The front wall of a gripper's drive housing stands on a 1470 mm long, 5 mm deck and carries a top plate 123 mm above it. Positions are x from the middle, then height above the deck. The deck has openings of 40.2 x 5.2 mm at x ±560. Two 5 mm cross walls pass through, inner faces at ±372. Bearing blocks, adjustable 3 mm up and down, take M8 bolts at (±314, 60 and 90). Hanger brackets take M8 at (±245, 89) and 15 mm either side of (±245, 55). Fittings: M16 at (±25, 102), M14 at (0, 102), M20 at (100, 31), a 20 mm grommet at (350, 95), an 8 mm bush at (-110, 37). M4 screws: (68, 33), (132, 33), (-189, 32), (-90, 58). Hoses pass at (±417, 26). The brackets lift 2.9 kN, spread along the deck. Build rate: fifty a year.

Nearly everything here is a hole in one plane, so I cut the web from 5 mm aluminium 5052 by laser and tap only the four M4 holes and the M20 one. It is welded in place. Two tabs drop into the deck, and half laps 61.6 mm deep from the top take the cross walls, so the plates locate each other.

The web is full height out to x = ±394 and tapers to 18 mm at its ends, where the bending moment runs out. The weakest sections are under a half lap and at the hose hole beside it. The load outboard of the lap gives 126 N·m on 61 mm of height, or 40 MPa even if the weld there carried nothing; the hole sees about the same.

Upright slots, 15 x 9 mm, let the bearing blocks be levelled. The hose holes are 40 mm wide, low in the tapered ends. An 18 mm radius eases the corner where the taper meets the upright end.

The part in build123d (millimetres):

```python
"""Front web, lying flat: x from the middle, y the height above the deck, the outer face at z = 5."""

from build123d import *

SIDES = (-1, 1)
CLEAR = {3: 3.4, 4: 4.5, 5: 5.5, 6: 6.6, 8: 9, 10: 11, 12: 13.5, 16: 17}
CUT_PLAY = 0.2  # half laps


def quad(x, y):
    return [(i * x, j * y) for i in SIDES for j in SIDES]


LENGTH = 1470
TRAY_DEPTH = 90
PLATE_T = 5
DECK_Z = TRAY_DEPTH + PLATE_T
WALL_X = 372
WALL_H = 123
TOE_IN = 3
WEB_TOE, WEB_NECK_X, WEB_NECK_H, WEB_NECK_R = 18, 394, 93, 18
WEB_EYE_X, WEB_EYE_D = 417, 40
EYE_H = 26
TAB_L = 40
WEB_TAB_X = 560
AIR_Z = 197
BULKHEAD_X = 25
BULKHEAD_PLAY = 0.5
BULKHEAD_SIZES = {6: (14, 17), 8: (16, 19)}  # by hose: fine thread, flats
BULKHEAD_HOSES = [(-BULKHEAD_X, 8), (0, 6), (BULKHEAD_X, 8)]
GROMMET_HOLE, LEAD_HOLE, LEAD_GLAND = 20, 8, (20, 1.5)
SHAFT_X = 314
SHAFT_Z = 170
BEARING_BOLT = 15
LEVEL_SLOT = 15
POST_X = 245
BRACKET_BOLTS = [(0, 184), (-15, 150), (15, 150)]
BOX_X = 100
BOX_Z = 140
BOX_MOUNTS, BOX_ENTRY = [(-32, -12), (32, -12)], (0, -14)
VACUUM_VALVE_X = -140
VACUUM_VALVE_Z = 140
VACUUM_VALVE_SCREWS, VACUUM_VALVE_LEAD = [(-49, -13), (50, 13)], (30, -8)
VALVE_GROMMET = (350, 190)
WEB_TAPS = {4: [(BOX_X + u, BOX_Z - DECK_Z + v) for u, v in BOX_MOUNTS]
               + [(VACUUM_VALVE_X + u, VACUUM_VALVE_Z - DECK_Z + v) for u, v in VACUUM_VALVE_SCREWS]}
LEAD_ENTRY = (BOX_X + BOX_ENTRY[0], BOX_Z + BOX_ENTRY[1] - DECK_Z)
front = True

toe = LENGTH / 2 - TOE_IN
half = [(toe, 0), (toe, WEB_TOE), (WEB_NECK_X, WEB_NECK_H), (WEB_NECK_X, WALL_H)]
with BuildPart() as web:
    with BuildSketch() as outline:
        Polygon(*half, *[(-x, y) for x, y in half[::-1]], align=None)
        fillet([v for v in outline.vertices() if abs(v.Y - WEB_NECK_H) < 1e-6], WEB_NECK_R)
        with GridLocations(2 * WEB_TAB_X, 0, 2, 1):
            Rectangle(TAB_L, PLATE_T, align=(Align.CENTER, Align.MAX))
        with Locations(*[(s * (WALL_X + PLATE_T / 2), WALL_H) for s in SIDES]):
            Rectangle(PLATE_T + CUT_PLAY, WALL_H + CUT_PLAY, mode=Mode.SUBTRACT)
        with Locations(*[(x, SHAFT_Z - DECK_Z + y) for x, y in quad(SHAFT_X, BEARING_BOLT)]):
            SlotOverall(LEVEL_SLOT, CLEAR[8], rotation=90, mode=Mode.SUBTRACT)
    extrude(amount=PLATE_T)
    with Locations(*[(s * WEB_EYE_X, EYE_H) for s in SIDES]):
        Hole(WEB_EYE_D / 2)
    with Locations(*[(s * POST_X + x, z - DECK_Z) for s in SIDES for x, z in BRACKET_BOLTS]):
        Hole(CLEAR[8] / 2)
    if front:
        for x, hose in BULKHEAD_HOSES:
            with Locations((x, AIR_Z - DECK_Z)):
                Hole((BULKHEAD_SIZES[hose][0] + BULKHEAD_PLAY) / 2)
        with Locations(LEAD_ENTRY):
            Hole(LEAD_GLAND[0] / 2)
        with Locations((VALVE_GROMMET[0], VALVE_GROMMET[1] - DECK_Z)):
            Hole(GROMMET_HOLE / 2)
        with Locations((VACUUM_VALVE_X + VACUUM_VALVE_LEAD[0], VACUUM_VALVE_Z + VACUUM_VALVE_LEAD[1] - DECK_Z)):
            Hole(LEAD_HOLE / 2)
        with Locations(*WEB_TAPS[4]):
            Hole(4 / 2)

result = web.part
```
